- Job: screen a double RJ45 jack, earth screened plugs to the bracket, and keep the jack's loose inserts in.
- Datum: x back from the front face, y from the middle, z up from the board.
- Housing: x 0.2–15.45, 27.7 wide, top film at z 13.45. Inserts enter from front and above.
- Ports at y ±6.75: 12.1 wide, z 3.3–10.3; latch slots below, 6.5 wide to z 1.7, then 4.3 to z 0.7. Lamps 5.1 either side, z 1.8. Grooves in each port's sides leave room for springs: 12.7 across, 3.1 high about z 6.8, back to x 6.3.
- Plugs: 11.68 wide.
- Bracket: flat against x 0; its dimple hangs at z 13.9, centred x 2.24, y 4.7, and slides on from the front.
- Board: 1.6 holes at (9.25, 14.0) and (15.65, 0).
- Live solder joints up to x 15 at board level: keep 1.5 mm for 1.5 kV.
- 200,000 a year.

One piece of brass C260, 0.2 mm thick, does the screening and all the springing. A progressive die forms it, and nickel plating keeps the contacts clean.

It slips over the housing from the front with its rear wall still open. The wall is then folded down and shuts the inserts in. Since folded brass springs back, a lance in each side snaps into a window in the wall's flap, with 0.1 mm of play.

Two fingers in each port press a plug's sides by 0.25 mm. Four wings lean forward about 0.35 mm against the bracket. Two roof leaves rise 0.49 mm and meet the dimple; their slanted front edges let the bracket ride up.

The rear wall stops 1.5 mm above the board, clear of the live joints. Only its leg goes down, pointed to 0.4 mm so that it finds its hole when the closed jack is set on the board. A second leg on one side is soldered too.

The part in FreeCAD (millimetres):

```python
"""Jack shield. Pushed onto the housing from the front; its rear wall is then folded down until it latches, which shuts in carriers, guards and lamps."""

import FreeCAD as App
import Part
from FreeCAD import Vector
from math import cos, radians, sin, tan

BRACKET_X = -1.04
DIMPLE_X = 1.2
DIMPLE_Y = 50.7
JACK_Y, JACK_L, JACK_W, JACK_H, PORT_PITCH, DRAFT = 46, 15.75, 28.2, 13.65, 13.5, 0.5
PORT_W, PORT_H, LATCH_W, LEVER_W = 11.9, 6.85, 6.35, 4.1  # at the plug's stop; the draft widens them toward the mouth
PORT_FLOOR, LATCH_FLOOR, LEVER_FLOOR = 3.4, 1.8, 0.75
PLUG_STOP = 9.4
NOSE_ROOF = 6.6  # top of the latch slot's cut, which runs into the port's opening
PLAY = 0.1
TAIL_L = 2.6
LAMP_Y = 5.1
LAMP_Z = 1.8
LAMP_WINDOW = (2, 1)
SHIELD_T = 0.2
SHIELD_R = 0.2
SHIELD_LIFT = 0.3
APRON = 0.3
FLAP_L = 3.2
LEG_W = 1.2
LEG_X = 9.25
REAR_LIFT = 1.5  # keeps the earthed rear wall away from the tails' solder, for 1.5 kV
LEG_TIP, LEG_POINT = 0.4, 0.8  # the rear leg is pointed, and finds its hole from 0.57 off, whichever way
LANCE_X, LANCE_Z, LANCE_W, LANCE_L, LANCE_ANGLE = 14.1, 3.6, 2, 1, 20
FINGER_W = 2.8
FINGER_L = 5.1
FINGER_ANGLE = 4
FINGER_TOE = (0.6, 15)
LEAF_W, LEAF_L, LEAF_ANGLE, SLOT = 1.9, 7, 4, 0.3
LEAF_LEAD = 0.9  # a leaf's front edge slants back as it rises from the roof: the bracket's dimple meets a ramp of 28 degrees
WING_W, WING_L, WING_ANGLE, WING_Z = 3, 6.5, 3, (2, 11)
VENT_X, VENT_L, VENT_W, PRICK_D, PRICK_PITCH, SLIT_L, SLIT_PITCH = 4.5, 5.8, 1, 0.5, 10.4, 10.4, 12.2
X, Y, Z = Vector(1, 0, 0), Vector(0, 1, 0), Vector(0, 0, 1)
PORTS = (PORT_PITCH / 2, -PORT_PITCH / 2)
LAMPS = [port + side * LAMP_Y for port in PORTS for side in (1, -1)]
ROOF_Z = JACK_H - SHIELD_T
HOUSING_L = JACK_L - 2 * SHIELD_T - PLAY
HOUSING_END, PORT_ROOF, FINGER_Z = SHIELD_T + HOUSING_L, PORT_FLOOR + PORT_H, PORT_FLOOR + PORT_H / 2
PORT_STEPS = [(PORT_W, PORT_FLOOR, PORT_ROOF), (LATCH_W, LATCH_FLOOR, NOSE_ROOF), (LEVER_W, LEVER_FLOOR, FINGER_Z)]
FLARE = (PLUG_STOP - SHIELD_T) * tan(radians(DRAFT))
FOLD = SHIELD_T + SHIELD_R


def span(x0, x1, y0, y1, z0, z1):
    """A rectangular plate from its six limits."""
    return Part.makeBox(x1 - x0, y1 - y0, z1 - z0, Vector(x0, y0, z0))


def polar(length, angle):
    return Vector(length * cos(radians(angle)), length * sin(radians(angle)), 0)


def arc(centre, radius, start, end):
    """Three points of an arc, from one direction round to another."""
    return [centre + polar(radius, angle) for angle in (start, (start + end) / 2, end)]


def bend(centre, start, end, length, radius, thickness):
    """A square bend of sheet about centre, from one direction round to another."""
    axis = start.cross(end)
    corner = centre + start * radius - axis * (length / 2)
    across, out = axis * length, start * thickness
    outline = Part.makePolygon([corner, corner + across, corner + across + out, corner + out, corner])
    return Part.Face(outline).revolve(centre, axis, 90)


def spring_tab(origin, along, rise, width, *steps):
    """A bent tab of the shield, step by step (length, angle) along its middle from the origin."""
    tip, heading, bends = Vector(0, 0, 0), steps[0][1], []
    for length, angle in steps:
        if angle != heading:
            reach = (SHIELD_R + SHIELD_T / 2) / cos(radians(angle - heading) / 2)
            bends.append((tip + polar(reach, (heading + angle) / 2 + 90), heading - 90, angle - 90))
        tip, heading = tip + polar(length, angle), angle

    # single points are corners, three points are an arc
    outline = [[Vector(0, -SHIELD_T / 2, 0)]]
    for centre, start, end in bends:
        outline.append(arc(centre, SHIELD_R + SHIELD_T, start, end))
    outline.append([tip + polar(SHIELD_T / 2, heading - 90)])
    outline.append([tip + polar(SHIELD_T / 2, heading + 90)])
    for centre, start, end in reversed(bends):
        outline.append(arc(centre, SHIELD_R, end, start))
    outline.append([Vector(0, SHIELD_T / 2, 0)])

    edges = []
    for points, following in zip(outline, outline[1:] + outline[:1]):
        if len(points) == 3:
            edges.append(Part.Arc(*points).toShape())
        edges.append(Part.LineSegment(points[-1], following[0]).toShape())
    tab = Part.Face(Part.Wire(edges)).extrude(Vector(0, 0, width))
    across = along.cross(rise)
    tab.Placement = App.Placement(origin - across * (width / 2), App.Rotation(along, rise, across))
    return tab


def lance_opening(gap):
    """An opening round the lances, through both sides, which leaves this gap before their tips."""
    tip = LANCE_X - polar(LANCE_L, LANCE_ANGLE).x - polar(SHIELD_T / 2, LANCE_ANGLE).y
    return span(tip - gap, LANCE_X + SHIELD_T, -JACK_W, JACK_W,
                LANCE_Z - LANCE_W / 2 - SLOT, LANCE_Z + LANCE_W / 2 + SLOT)


def shield_hood():
    """Roof, face and sides, with all the springs and the lances."""
    x0, x1, half, top = FOLD, JACK_L - FOLD, JACK_W / 2 - FOLD, JACK_H - FOLD  # the lines where the bends begin
    shoulder, root = top - 2 * SHIELD_T, PORT_W / 2 + FOLD + SHIELD_T / 4
    dimple_x, dimple_y = DIMPLE_X - BRACKET_X, DIMPLE_Y - JACK_Y

    roof = span(x0, x1, -half, half, ROOF_Z, JACK_H)
    for x, w, l in ((dimple_x, LEAF_W + 2 * SLOT, 2 * LEAF_L + 3 * SLOT), (VENT_X, VENT_W, VENT_L)):
        roof = roof.cut(span(x - w / 2, x + w / 2, dimple_y - l / 2, dimple_y + l / 2, ROOF_Z, JACK_H))
    for y in (dimple_y + PRICK_PITCH / 2, dimple_y - PRICK_PITCH / 2):
        roof = roof.cut(Part.makeCylinder(PRICK_D / 2, SHIELD_T, Vector(VENT_X - 0.4, y, ROOF_Z)))

    face = span(0, SHIELD_T, -JACK_W / 2, JACK_W / 2, -APRON, shoulder)
    face = face.fuse(span(0, SHIELD_T, SHIELD_T - half, half - SHIELD_T, shoulder, top))
    for y in PORTS:
        # the plugs' cavities and the steps of their keyways
        for w, floor, ceiling in PORT_STEPS:
            reach = w / 2 + FLARE
            face = face.cut(span(0, SHIELD_T, y - reach, y + reach, floor - FLARE, ceiling + FLARE))
        reach = FINGER_W / 2 + SLOT
        face = face.cut(span(0, SHIELD_T, y - root, y + root, FINGER_Z - reach, FINGER_Z + reach))
    for y in LAMPS:
        w, h = LAMP_WINDOW
        face = face.cut(span(0, SHIELD_T, y - w / 2, y + w / 2, LAMP_Z - h / 2, LAMP_Z + h / 2))

    parts = [face, bend(Vector(x0, 0, top), Z, -X, 2 * half - 2 * SHIELD_T, SHIELD_R, SHIELD_T)]
    for side in (1, -1):
        parts.append(bend(Vector(JACK_L / 2, side * half, top), Z, Y * side, x1 - x0 - 2 * SHIELD_T, SHIELD_R, SHIELD_T))
        middle = side * (JACK_W - SHIELD_T) / 2
        y0, y1 = middle - SHIELD_T / 2, middle + SHIELD_T / 2
        wall = span(SHIELD_T + PLAY, HOUSING_END, y0, y1, SHIELD_LIFT, shoulder)
        wall = wall.fuse(span(x0 + SHIELD_T, x1 - SHIELD_T, y0, y1, shoulder, top))
        if side > 0:
            wall = wall.fuse(span(LEG_X - LEG_W / 2, LEG_X + LEG_W / 2, y0, y1, -TAIL_L, SHIELD_LIFT))
        parts.append(wall.cut(lance_opening(SLOT)))

        lance = Vector(LANCE_X + SHIELD_T, middle, LANCE_Z)
        parts.append(spring_tab(lance, -X, Y * side, LANCE_W, (SHIELD_T, 0), (LANCE_L, LANCE_ANGLE)))
        for y in PORTS:
            finger = Vector(SHIELD_T / 2, y + side * root, FINGER_Z)
            parts.append(spring_tab(finger, Y * -side, X, FINGER_W, (root - (PORT_W + SHIELD_T) / 2, 0),
                                    (FINGER_L, 90 - FINGER_ANGLE), (FINGER_TOE[0], 90 + FINGER_TOE[1])))
        for z in WING_Z:
            wing = Vector(SHIELD_T / 2, side * JACK_W / 2, z)
            parts.append(spring_tab(wing, Y * side, -X, WING_W, (SLOT, 0), (WING_L, WING_ANGLE)))
        leaf = Vector(dimple_x, dimple_y + side * (LEAF_L + 1.5 * SLOT), JACK_H - SHIELD_T / 2)
        parts.append(spring_tab(leaf, Y * -side, Z, LEAF_W, (SLOT, 0), (LEAF_L, LEAF_ANGLE)))

    corner = Vector(dimple_x - LEAF_W / 2, dimple_y, ROOF_Z)
    points = [corner + Vector(x, y, 0) for x, y in [(0, -LEAF_L), (LEAF_LEAD, 0), (0, LEAF_L)]]
    lead = Part.Face(Part.makePolygon(points + points[:1])).extrude(Z)
    return roof.multiFuse(parts).cut(lead)


def shield_back():
    """The rear wall below its fold, with its leg and two flaps that close the corners and latch on the lances."""
    half, top = JACK_W / 2 - FOLD - SHIELD_T, JACK_H - FOLD
    shoulder = top - 2 * FOLD
    outline = [(LEG_TIP / 2, -TAIL_L), (LEG_W / 2, LEG_POINT - TAIL_L), (LEG_W / 2, REAR_LIFT), (half, REAR_LIFT), (half, top)]
    outline += [(-y, z) for y, z in reversed(outline)]
    points = [Vector(JACK_L - SHIELD_T, y, z) for y, z in outline]
    back = Part.Face(Part.makePolygon(points + points[:1])).extrude(X * SHIELD_T)
    for side in (1, -1):
        flap = Vector(JACK_L - SHIELD_T / 2, side * half, (REAR_LIFT + shoulder) / 2)
        back = back.fuse(spring_tab(flap, Y * side, -X, shoulder - REAR_LIFT, (FOLD + 2 * SHIELD_T, 0), (FLAP_L, 90)))
    return back.cut(lance_opening(PLAY))


def rear_fold():
    """Where the rear fold stands: three bridges between two slits."""
    half = JACK_W / 2 - FOLD - SHIELD_T
    inner, outer = (SLIT_PITCH - SLIT_L) / 2, (SLIT_PITCH + SLIT_L) / 2
    return [(-half, -outer), (-inner, inner), (outer, half)]


parts = [shield_back()]
for y0, y1 in rear_fold():
    parts.append(bend(Vector(JACK_L - FOLD, (y0 + y1) / 2, JACK_H - FOLD), Z, X, y1 - y0, SHIELD_R, SHIELD_T))
shield = shield_hood().multiFuse(parts).removeSplitter()

result = shield
Part.show(result)
```
